- Two of these, face to face, form an arm that grips a ball at each end and holds a camera pod off a vehicle.
- Datum: the midpoint between the balls; x runs along the arm, z away from the plane through both centres.
- Balls: 57 mm, 6 mm of rubber on a metal core, at x = ±142 mm.
- Ball necks: 25 mm thick. They leave at the arm's ends and swing sideways in the plane z = 0, up to 99° from the arm's axis.
- Cross bolt: M10 × 80 at x = 0, head 16 mm across flats. The head must not turn; a 30 mm washer bears on the opposite half.
- Spring: 20 mm outside, 15.6 mm inside, 42 mm long as fitted, at x = 80 mm. It parts the halves when the bolt is eased.
- Worst bolt force: 5.7 kN. Outdoor use.
- Yearly need: 240, preferably all alike.

Bolt force at the middle and ball forces at the ends make this a beam: 2.85 kN × 142 mm = 405 N m at the waist. The shell is therefore solid for 30 mm either side of the bolt and hollow beyond, with about 6 mm of wall at the channel's widest.

Sand casting gives the curved outside and the hollow without an expensive die. A356 is heat treated to T6; the estimated 139 MPa at the waist is close to its yield and needs a test.

Each socket is offset 0.6 mm so that it bites into the rubber. Its bottom is relieved about 40 mm across, which moves the grip to a wide ring. End notches 29 mm wide clear the neck by 2 mm a side.

A boss carries a 17 mm hexagon recess, 7 mm deep, that holds the bolt head. The 30 mm washer spans the same recess on the other half, so one pattern serves both. A spigot keeps the spring in its place.

The model, in build123d:

```python
"""Arm shell."""

from functools import cache
from build123d import *

BALL_D = 57
BALL_SPAN = 284
SHELL_ROWS = [(0, 25.5), (30, 26.5), (60, 29.7), (90, 33), (120, 35.7), (138, 35.3), (150, 33), (157, 29.5), (160, 25)]  # along the arm, radius
CHANNEL_ROWS = [(30, 0), (38, 9), (60, 20), (90, 27), (106, 24), (115, 17)]  # hollow toward each socket, solid at the waist
SHELL_GAP, NOTCH, PINCH = 2, 14.5, 0.6
RELIEF_R, RELIEF_Z, RELIEF_IN = 23.5, 7.5, 1  # each socket's bottom is relieved, 40 across, so that it grips on a wide ring
BOSS_D, BOSS_FOOT, BOSS_TOP, HEX_AF, HEX_DEPTH, BOLT_HOLE = 36, 8, 29, 17, 7, 11
SPRING_X = 80
SEAT_Z = 21
SPIGOT_H = 5
SPRING_D = 20
SPRING_WIRE = 2.2
BASE = (Align.CENTER, Align.CENTER, Align.MIN)
HANG = (Align.CENTER, Align.CENTER, Align.MAX)


@cache
def shell_outside():
    """One half of the arm as a solid: x along it, z away from the split."""
    rows = [(-x, r) for x, r in SHELL_ROWS[:0:-1]] + SHELL_ROWS
    with BuildPart() as part:
        with BuildSketch():
            with BuildLine():
                Spline(rows)
                Polyline(rows[-1], (rows[-1][0], 0), (rows[0][0], 0), rows[0])
            make_face()
        revolve(axis=Axis.X, revolution_arc=180)
        split(bisect_by=Plane.XY.offset(SHELL_GAP))
        with BuildSketch(Plane.XY.offset(BOSS_FOOT)):
            Circle(BOSS_D / 2 + 1)
        with BuildSketch(Plane.XY.offset(BOSS_TOP)):
            Circle(BOSS_D / 2)
        loft()
        fillet([edge for edge in part.edges(Select.NEW) if edge.bounding_box().max.Z < BOSS_TOP - 1], 2)
    return part.part


@cache
def shell_room():
    """What is hollow in a shell: a channel toward each end, less the spring's seat, the sockets and the stem notches."""
    half = BALL_SPAN / 2
    with BuildPart() as part:
        with BuildSketch():
            with BuildLine():
                Spline(CHANNEL_ROWS, tangents=((0, 1), (1, -1)))
                Polyline(CHANNEL_ROWS[-1], (half, CHANNEL_ROWS[-1][1]), (half, 0), CHANNEL_ROWS[0])
            make_face()
            mirror(about=Plane.YZ)
        revolve(axis=Axis.X, revolution_arc=180)
        with Locations((SPRING_X, 0, SEAT_Z)):
            Cone(SPRING_D / 2 + 0.5, SPRING_D / 2 + 10, 2 * SPIGOT_H, align=BASE, mode=Mode.SUBTRACT)
            fillet(part.edges(Select.LAST).filter_by(GeomType.BSPLINE), 3)
            Cone(SPRING_D / 2 - SPRING_WIRE - 3, SPRING_D / 2 - SPRING_WIRE - 2.2, SPIGOT_H, align=HANG, mode=Mode.SUBTRACT)
        fillet(part.edges(Select.LAST).group_by(Axis.Z)[-1], 2)
        with Locations([(i * half, 0, -PINCH) for i in (-1, 1)]):
            Sphere(BALL_D / 2, rotation=(0, 90, 0))
        with Locations([(i * (half - RELIEF_IN), 0, RELIEF_Z) for i in (-1, 1)]):
            Sphere(RELIEF_R, rotation=(180, 0, 0))
        for i in (-1, 1):
            with BuildSketch(Plane.XZ):
                with Locations((i * (half + 20), 0)):
                    SlotCenterToCenter(52, 2 * NOTCH)
            extrude(amount=BALL_D, both=True)
        split(bisect_by=Plane.XY.offset(SHELL_GAP / 2))
    return part.part


def hex_recess():
    with BuildSketch(Plane.XY.offset(BOSS_TOP)) as recess:
        RegularPolygon(HEX_AF / 2, 6, major_radius=False)
        fillet(recess.vertices(), 2.2)  # round corners for the cutter
    return recess.sketch


with BuildPart() as part:
    add(shell_outside())
    add(shell_room(), mode=Mode.SUBTRACT)
    extrude(hex_recess(), -HEX_DEPTH, mode=Mode.SUBTRACT)
    Cylinder(BOLT_HOLE / 2, BOSS_TOP, align=BASE, mode=Mode.SUBTRACT)

result = part.part
```
